Four feet carry the hot chamber of a vacuum oven above the painted floor of its case. Design one foot; heights count from the floor's upper side.
- Above: a 304 plate, 55 x 99 mm, with its underside at 95.1 mm and at up to 220 °C.
- Below: the floor has a 14 mm hole. An M10 bolt comes up through it and reaches 17.5 mm into the foot. Its disc spring pulls with 1.4 kN.
- The foot slides 1.4 mm outward on the floor as the chamber heats.
- Estimated weight on one foot: 0.85 kN during a run, 1.8 kN with the loaded oven's door open.
- Friction while sliding, at a coefficient of 0.2: 0.2 x (0.85 + 2 x 1.4) = 0.73 kN sideways at the floor.
- As little heat as possible should reach the floor.
- The foot passes through a 28 mm hole in a sheet duct.
- 600 a year.

Heat and sideways friction pull this foot in opposite directions: one wants little metal, the other a stiff section. A tube serves both, because its metal lies far from the axis.

I turn it from 304 bar, which conducts poorly for a steel and welds to the plate above. It is 25 mm in diameter and 95.1 mm long, bored to 19 mm from the top. The 3 mm wall has 207 mm² of section, 42% of a solid bar's 491 mm², and heat flow through that length falls in the same ratio.

Friction bends it most at the upper weld: 730 N x 95 mm / 1022 mm³ = 68 MPa, under the 82 MPa I allow for hot 304. The weight alone adds only 1800 / 207 = 9 MPa.

The lowest 18 mm stay thick for the M10 thread, which takes all 17.5 mm of the bolt. The bore opens above it, so the bolt can't bottom. On the floor, the foot still covers the hole's rim by 3.6 mm after sliding 1.4 mm.

CAD program (FreeCAD, mm):

```python
"""Standoff. Drilled out above its thread, so that little heat runs down it."""

import FreeCAD as App
import Part
from FreeCAD import Vector

GA20 = 0.91
GA12 = 2.66
POINT, EDGE = 0.3, 0.5  # a drill's point over its diameter; the usual chamfer
DECK_Z = 783
FLOOR_Z = DECK_Z + GA20
AXIS_Z = 1193  # of chamber, door and port
ROOM_H = 610
WALL = GA12
SHELL_H = ROOM_H + 2 * WALL
STANDOFF_D, STANDOFF_BORE, STANDOFF_BOLT, STANDOFF_THREAD = 25, 19, 10, 18
SOLE_T = 6.35
STANDOFF_L = AXIS_Z - SHELL_H / 2 - SOLE_T - FLOOR_Z


def turned(*profile):
    """A solid round z from (diameter, z) corners; a third number chamfers that corner."""
    corners = [Vector(corner[0] / 2, 0, corner[1]) for corner in profile]
    points = []
    for i, corner in enumerate(corners):
        if len(profile[i]) == 3:
            size = profile[i][2]
            for neighbour in (corners[i - 1], corners[(i + 1) % len(corners)]):
                direction = (neighbour - corner).normalize()
                points.append(corner + direction * size)
        else:
            points.append(corner)
    section = Part.Face(Part.makePolygon(points + [points[0]]))
    return section.revolve(Vector(0, 0, 0), Vector(0, 0, 1), 360)


cone = STANDOFF_THREAD + POINT * (STANDOFF_BORE - STANDOFF_BOLT)
inside = [(STANDOFF_BORE, STANDOFF_L), (STANDOFF_BORE, cone), (STANDOFF_BOLT, STANDOFF_THREAD), (STANDOFF_BOLT, 0, EDGE)]

result = turned((STANDOFF_D, 0, EDGE), (STANDOFF_D, STANDOFF_L), *inside)
Part.show(result)
```
